- The roller on which a clear floor screen winds up; a torsion spring inside drives it.
- Datum: the shoulder of the left end plug. The right plug's shoulder is at 1,226 mm.
- Both end plugs are 35.4 mm in diameter and 42 mm at the shoulder. Each is keyed by one 2.5 mm spring pin, 5 mm in from its shoulder.
- A fixed bearing disc, 35.2 mm in diameter, sits inside from 802 to 810 mm. The roller turns on it.
- The film is 1,219 mm wide, 0.4 mm thick and 2.4 m long, on three turns of a 0.4 mm leader that is taped on. The splice adds 1 mm. The housing leaves a radius of 32 mm for the full roll.
- Loads: 0.4 N m of spring torque, about 25 N of spread weight.
- Dry, indoors, about 15 turns each way a day. 10,000 a year.

Plugs and bearing disc call for a smooth bore of 35.6 mm from end to end, so drawn aluminium tube suits, 38 mm outside with a 1.2 mm wall. Sawing, two drilled holes and deburring finish it.

The outside diameter has to leave room for the film. Three turns of leader, the splice and 2.3 m of film at 0.45 mm a layer build up to a radius of about 28 mm, which leaves over 3 mm in the housing.

Sag is small: 5 × 25 × 1,226³ / (384 × 70,000 × 23,500) = 0.4 mm.

Each 2.5 mm pin hole goes through one wall only. The spring's torque puts 400 / 19 = 21 N on its edge, or 7 MPa over 2.5 × 1.2 mm. The length is 1,226 mm, so the plugs' shoulders seat on the sawn ends and the film has 3.5 mm to spare at each side.

The model, in CadQuery:

```python
"""Roller tube. Smooth inside: it turns on the fixed bearing disc. A pin at each end keys it to its plug."""

import cadquery as cq

BODY_L = 1235
ROLLER_D, ROLLER_WALL = 38, 1.2
END_PLAY = 1.5
THRUST_H = 1
FLANGE_T = 2
CROSS_PIN_D = 2.5
CROSS_PIN_Z = 8
PLUG_X = BODY_L / 2 - END_PLAY
SHOULDER_Z = THRUST_H + FLANGE_T
ROLLER_L = 2 * (PLUG_X - SHOULDER_Z)


def tube(d, wall, length):
    return cq.Workplane("XY").circle(d / 2).circle(d / 2 - wall).extrude(length)


def pin_hole(piece, start, z, d=CROSS_PIN_D):
    """The piece with a cross hole at z, that runs from y = start out through its +y side."""
    pin = cq.Workplane("XZ", origin=(0, start, z)).circle(d / 2).extrude(-ROLLER_D)
    return piece.cut(pin)


z = CROSS_PIN_Z - SHOULDER_Z

result = pin_hole(pin_hole(tube(ROLLER_D, ROLLER_WALL, ROLLER_L), 0, z), 0, ROLLER_L - z)
```
